- Anchors the front left corner of a pallet changer's frame to a concrete floor, and carries that corner 10 mm above it.
- Datum: the lower left corner of an upright end plate's outline, seen from above, 30 mm behind the front of the available floor. X runs right and Y to the rear.
- End plate: stands on this part from x 0 to 152 and y 0 to 15.
- Floor beam, 80 wide: rests on it from x 72 to 152, behind y 15.
- Hydraulic cylinder, 60 in diameter: runs to the rear from the end plate, its axis at x 34 and 48 above this part's top. It pushes on the end plate with up to 10.8 kN.
- One M16 floor anchor, drilled from above after the cylinder is in place.
- Free floor: to x -80 on the left. 40 a year.

The part is a flat foot with one hole, so it is laser-cut from 10 mm S235, the height that the beam needs. It is welded under both the beam and the end plate, and helps the plate resist a cylinder that pushes beside the beam.

The cylinder covers x 4 to 64, so a drill cannot come down there. The foot therefore has a tab that reaches to x -50, with an 18 mm hole at x -26, y 0. That is 26 mm from the end plate's edge and 30 mm from the cylinder's side, enough for the drill and the anchor's washer.

If the anchor alone took the cylinder's force, the hole's edge would see 10.8 kN / (16 x 10) = 68 MPa. The tab leaves 15 mm of steel outside the hole. Behind it, the edge runs back diagonally to x 0, and the plate ends at y 80. Its free corners are rounded by 10 and 20 mm, since feet and trucks pass here.

CAD program (CadQuery, mm):

```python
"""Left toe. Its origin lies on the floor at the foot's front edge, 30 mm in front of the brief's datum; X is the same."""

import cadquery as cq

CLEAR = {4: 4.5, 5: 5.5, 6: 6.6, 8: 9, 10: 11, 12: 13.5, 16: 18, 20: 21}
FOOT_T = 10
BASE = 80
LEFT_X = -950
END_PLATE_LEFT = -1062
END_PLATE_W = LEFT_X + BASE / 2 - END_PLATE_LEFT
LEFT_TOE_L = 110
LEFT_TOE_TAB = (50, 60)
LEFT_TOE_ANCHOR = (-26, 30)


dx, dy = LEFT_TOE_TAB
part = (
    cq.Workplane("XY")
    .polyline([(-dx, 0), (END_PLATE_W, 0), (END_PLATE_W, LEFT_TOE_L), (0, LEFT_TOE_L), (-dx, dy)])
    .close()
    .extrude(FOOT_T)
)
part = part.edges("|Z").edges("<X").fillet(20)
part = part.edges("|Z").edges(">X").edges("<Y").fillet(10)
part = part.edges("|Z").edges(">Y").edges("<X").fillet(10)
part = (
    part.faces(">Z")
    .workplane(origin=(0, 0, FOOT_T))
    .pushPoints([LEFT_TOE_ANCHOR])
    .hole(CLEAR[16])
)

result = part
```
